Where the site's supply meets a robot track, four lines need fixed sockets: motor, encoder and signal (M23 threads, 27 mm nuts) and gas (M16 thread, 22 mm nut). Two M6 earth screws belong beside them, one for the site's conductor and one for the carriage's bond.

The place is a sheet-metal trough, 246 mm wide inside and 102 mm deep. Two M6 threads lie under its floor, 50 mm either side of the centreline. The site's leads come up through a window in the floor whose edge is 150 mm from the line of the threads, on the carriage side. Each socket's nose is 22 mm long and goes through the sheet that holds it; the plug lies level and reaches 60 mm beyond the nose. The track's own lines leave the other way, towards the threads.

Nothing may stand above the trough's rim. Allow for a 200 N pull on a plug. One per track, 25 a year.

Level plugs need an upright panel, and the threads are in the floor, so this is a folded angle. It is 3 mm galvanised sheet, laser cut with all its holes and folded once. Bare zinc also gives the earth screws a conducting face.

The foot is 108 mm long and puts the panel 90 mm from the threads. That leaves 60 mm to the window's edge. A socket's nose stands 19 mm out of the panel and the plug reaches 60 mm further, so a plug ends 19 mm over the window and its lead can drop straight through.

The panel is 200 mm wide and 96 mm high, below the rim. The four sockets stand in one row, 38 mm up and 40 mm apart. M23 nuts measure 31 mm over their corners, which leaves about 9 mm between neighbours. The holes are 0.5 mm over the thread. The earth holes sit at 80 mm, above the row.

A 200 N pull at 38 mm bends the panel by 7.6 N m. Over 200 × 3.04² / 6 = 308 mm³ that is 25 MPa.

The model, in build123d:

```python
"""Connector bracket."""

from build123d import *

SHEET = 3.04
BEND = 1.25  # inside radius, in thicknesses
CLEAR = {5: 5.5, 6: 6.6, 8: 9, 10: 11, 12: 13.5}
BOTH = (-1, 1)
FEET = 14
FOOT_PITCH = 700
FOOT_XS = [FOOT_PITCH * ((FEET - 1) / 2 - i) for i in range(FEET)]
TROUGH_SCREW_X, TROUGH_SCREW_Y = 30, 50  # the threads, from the middle of one of the track's cross feet, which lie under the trough
PANEL_X, PANEL_W, PANEL_H, PANEL_FOOT = 4430, 200, 96, 108
EARTH_UP, EARTH_YS = 80, (0, -80)  # the carriage's bond; the site's earth
GAS_D, SOCKET_D, POWER_D = 16, 23, 32  # bulkhead threads
THREADS = {"motor": SOCKET_D, "gas": GAS_D, "encoder": SOCKET_D, "signal": SOCKET_D, "robot data": SOCKET_D, "feeder": SOCKET_D,
           "robot power A": POWER_D, "robot power B": POWER_D, "welding": POWER_D}
PANEL_SOCKETS = {"motor": (-60, 38), "gas": (-20, 38), "encoder": (20, 38), "signal": (60, 38)}  # across the bracket, and up it
FACING = {"+X": Rot(0, 90, 0), "-X": Rot(0, -90, 0), "+Y": Rot(-90, 0, 0), "-Y": Rot(90, 0, 0), "+Z": Rot(0, 0, 0), "-Z": Rot(180, 0, 0)}


def on(way, *point):
    """A place on a face, with its Z along the face's normal."""
    return Pos(*point) * FACING[way]


def set_back(t):
    """From a flange's outer face to the start of its bend."""
    return (BEND + 1) * t


def flange(at, out, up, width, height, t, past=(0, 0)):
    """A right-angle bend and its flange. at: the middle of the sharp outer corner; past: how far the flat overlaps each end, to close a corner."""
    back = set_back(t)
    with BuildPart() as part:
        with BuildSketch(Plane.YZ):
            with Locations((-back, back)):
                Circle(back)
                Circle(back - t, mode=Mode.SUBTRACT)
            Rectangle(back, back, align=(Align.MAX, Align.MIN), mode=Mode.INTERSECT)
        extrude(amount=width / 2, both=True)
        with Locations((-width / 2 - past[0], 0, back)):
            Box(width + sum(past), t, height - back, align=(Align.MIN, Align.MAX, Align.MIN))
    return part.part.moved(Plane(at, x_dir=Vector(out).cross(Vector(up)), z_dir=up).location)


def socket_bracket(width, height, foot, screws, sockets):
    """A folded angle; the origin is its outer corner, and its foot runs towards +X."""
    back = set_back(SHEET)
    with BuildPart() as part:
        with Locations((back, 0)):
            Box(foot - back, width, SHEET, align=(Align.MIN, Align.CENTER, Align.MIN))
        add(flange((0, 0, 0), (-1, 0, 0), (0, 0, 1), width, height, SHEET))
        with Locations(*screws):
            Hole(7.5 / 2, SHEET)
        for line, (y, z) in sockets.items():
            with Locations(on("+X", 0, y, z)):
                Hole(THREADS[line] / 2 + 0.25, SHEET)
    return part.part


with BuildPart() as part:
    add(socket_bracket(PANEL_W, PANEL_H, PANEL_FOOT, [(FOOT_XS[0] - TROUGH_SCREW_X - PANEL_X, s * TROUGH_SCREW_Y) for s in BOTH], PANEL_SOCKETS))
    with Locations(*[on("+X", 0, y, EARTH_UP) for y in EARTH_YS]):
        Hole(CLEAR[6] / 2, SHEET)

result = part.part
```
